- Job: joins the two rear legs of a writing desk's stand, stops the wide drawer and holds down the rear of the case above.
- Datum: the lower end of the legs' square posts. The posts are 46 mm square, 678 mm apart and 228 mm high; the case rests on top.
- Each post has two mortises, 8.2 mm thick, 80 mm high with round ends and 25 mm deep. They are centred 50 and 168 mm up, and 11 mm in from the posts' rear face.
- Each post has 6 mm peg holes from the rear at those heights, 12 mm in from its inner face.
- Three hooks under the case, at the middle and 280 mm to either side, have tongues 24 mm wide and 8 mm thick with their top faces 218 mm up. They reach 7 mm past the drawer's stopping plane, which is 22 mm inside the posts' rear face, and move 3 mm further as the case swells.
- One hook may pull up with 160 N.
- Heated rooms; timber moisture varies by 4 points.
- 40 a year.

A solid pine board 228 mm high would move about 1.8 mm with the seasons while the posts hold it still. I use 22 mm plywood, which fills the space from the posts' rear face to the drawer's stopping plane.

The ends are routed from both faces to leave 8 mm tenons, 24 mm long. Each is 66 mm high in an 80 mm mortise, so it clears the round ends. A 6 mm hole through each tenon takes the peg.

Three slots in the inner face take the hooks. They are 8.5 mm high and 10 mm deep, so a tongue that enters 7 mm keeps its 3 mm of travel. At 38 mm long they leave room beside the 24 mm tongues for the cutter's rounded corners.

Above each slot stands a band 10 mm high. Taken as a beam held at the slot's ends, it sees 160 x 38 / 8 / 167 mm³ ≈ 4.6 MPa, which plywood carries.

CAD program (CadQuery, mm):

```python
"""Rear apron, lying on its rear face: y runs up from the lower end of the posts, z toward the drawer."""

import cadquery as cq

PLAY = 0.5
CORNER = 3.5
TENON_T = 8
TENON_L = 24
PEG_D = 6
BOTH = (-1, 1)
WIDTH = 770
WRITING_Z = 760
SHELF_T = 24
STAND_H = WRITING_Z - SHELF_T
POST, APRON_Z, RAIL_T = 46, 508, 22
SPAN = WIDTH - 2 * POST
APRON_H = STAND_H - APRON_Z
APRON_TENONS, APRON_TENON_W = (50, 168), 66  # two at each end, glued and pegged
BUTTON_X = (-280, 0, 280)
BUTTON_W = 24
BUTTON_T = 18
BUTTON_TONGUE = 10


def board(length, width, thick, tenons=(), reach=0):
    """A board lying flat, centred in x, with a tenon at both ends for each (middle, width)."""
    body = cq.Workplane("XY").box(length, width, thick, centered=(True, False, False))
    for middle, wide in tenons:
        body = body.union(
            cq.Workplane("XY").center(0, middle).rect(length + 2 * reach, wide).extrude(thick)
        )
    if tenons:
        body = (
            body.edges("|Z")
            .filter(lambda e: abs(e.Center().x) < length / 2 + 1 and 1 < e.Center().y < width - 1)
            .fillet(CORNER)
        )
    return body


def peg_spots(length):
    return [(s * (length + TENON_L) / 2, y) for s in BOTH for y in APRON_TENONS]


def apron(length):
    """Plywood, as a board this wide would move against the posts."""
    body = board(length, APRON_H, RAIL_T, [(y, APRON_TENON_W) for y in APRON_TENONS], TENON_L)
    ends = [(s * (length + TENON_L) / 2, APRON_H / 2) for s in BOTH]
    cheek = (RAIL_T - TENON_T) / 2
    for z in (0, RAIL_T - cheek):
        body = body.cut(
            cq.Workplane("XY").workplane(offset=z).pushPoints(ends).rect(TENON_L, APRON_H).extrude(cheek)
        )
    pegs = cq.Workplane("XY").pushPoints(peg_spots(length)).circle(PEG_D / 2).extrude(RAIL_T)
    return body.cut(pegs)


spots = [(x, APRON_H - BUTTON_T + (TENON_T - PLAY) / 2) for x in BUTTON_X]
button_slots = (
    cq.Workplane("XY")
    .workplane(offset=RAIL_T - BUTTON_TONGUE)
    .pushPoints(spots)
    .rect(BUTTON_W + 4 * CORNER, TENON_T + PLAY)
    .extrude(BUTTON_TONGUE)
    .edges("|Z")
    .fillet(CORNER)
)

result = apron(SPAN).cut(button_slots)
```
